Crews plug a rotating camera head into a crawler and lock it with one nut. Distances run forwards from the crawler's front face.
- Crawler: an M30 × 1 internal thread in anodised aluminium, 8.5 mm deep from that face. A set screw bears on the nut's thread 4.3 mm behind the face.
- Head: a fixed 22 mm spindle whose 27 mm flange must be pushed home; the flange's front is at −7 mm.
- Around the spindle a housing turns: a 36 mm neck from +4 mm, then a 62 mm flange from +14 mm. The nut must not touch it.
- The nut is put on the spindle before the housing and stays there.
- Tightened to 20 N m with an ordinary open spanner. It must hold against 100 N sideways, 176 mm ahead of the flange's seat.
- Sewage, grit; 50 a year.

Only 4 mm lies between the crawler's face and the turning neck, too little for a spanner. So the hexagon reaches forwards over the neck. It is 41 mm across flats and 13.1 mm long, bored to 36.8 mm, which leaves 0.4 mm round the neck and 2.1 mm of wall at the flats. It stops 0.5 mm short of the housing's flange.

At its rear end a 3.2 mm web joins the hexagon to the M30 × 1 thread, which has over five turns and a relief groove at its end. The thread's end face pushes the flange home, and the 22.04 mm bore runs free on the spindle.

At 20 N m the nut pulls with about 20/(0.2 × 0.03) = 3.3 kN. The sideways knock makes 17.6 N m, while tipping the flange over its edge would take 3.3 kN × 13.5 mm = 45 N m.

It is turned from 316 bar, and the flats are milled. Stainless keeps the nut's own fine thread sound in sewage. The crawler's thread is aluminium, which corrodes against stainless and can seize where its anodised coat is worn, so the crew must keep the thread greased.

CAD program (CadQuery, mm):

```python
"""Neck nut. z runs forwards; the crawler's front face lies at z = -21."""

import math

import cadquery as cq

FINE = 1  # pitch of the M30 fine thread
LEAD = 0.4  # lead-in chamfer
RUN = 0.04
ROLL_SEAL = (22, 32, 5)
NUT_T = 3.2
NUT_Z = -17.4
NUT_THREAD = 30
NUT_END = -28
NUT_AF, NUT_CORNERS, NUT_SKIRT, NUT_FRONT = 41, 44, 36.8, -7.5  # its hexagon reaches over the roll housing's neck, and takes an ordinary spanner


def half_section(*corners):
    """The half section of a round piece through (diameter, z) or (diameter, z, chamfer)."""
    points, cut_points = [cq.Vector(corner[0] / 2, corner[1]) for corner in corners], []
    for k, (point, corner) in enumerate(zip(points, corners)):
        neighbours = (points[k - 1], points[(k + 1) % len(points)])
        cut_points += [point + (other - point).normalized() * corner[2] for other in neighbours] if len(corner) == 3 else [point]
    return cq.Workplane("XZ").polyline(cut_points).close()


bore, under, root = ROLL_SEAL[0] + RUN, NUT_Z - NUT_T, NUT_THREAD - 1.5 * FINE
hexagon = (
    cq.Workplane("XY")
    .workplane(offset=NUT_END)
    .polygon(6, NUT_AF / math.cos(math.pi / 6))
    .extrude(NUT_FRONT - NUT_END)
)
nut = (
    half_section((bore, NUT_END, LEAD), (NUT_THREAD, NUT_END, 0.5), (NUT_THREAD, under - 1.5 * FINE), (root, under - 1.5 * FINE), (root, under), (NUT_CORNERS, under, 1),
                 (NUT_CORNERS, NUT_FRONT, 1), (NUT_SKIRT, NUT_FRONT, 0.3), (NUT_SKIRT, NUT_Z), (bore, NUT_Z))
    .revolve(360, (0, 0, 0), (0, 1, 0))
    .intersect(hexagon)
)

result = nut
```
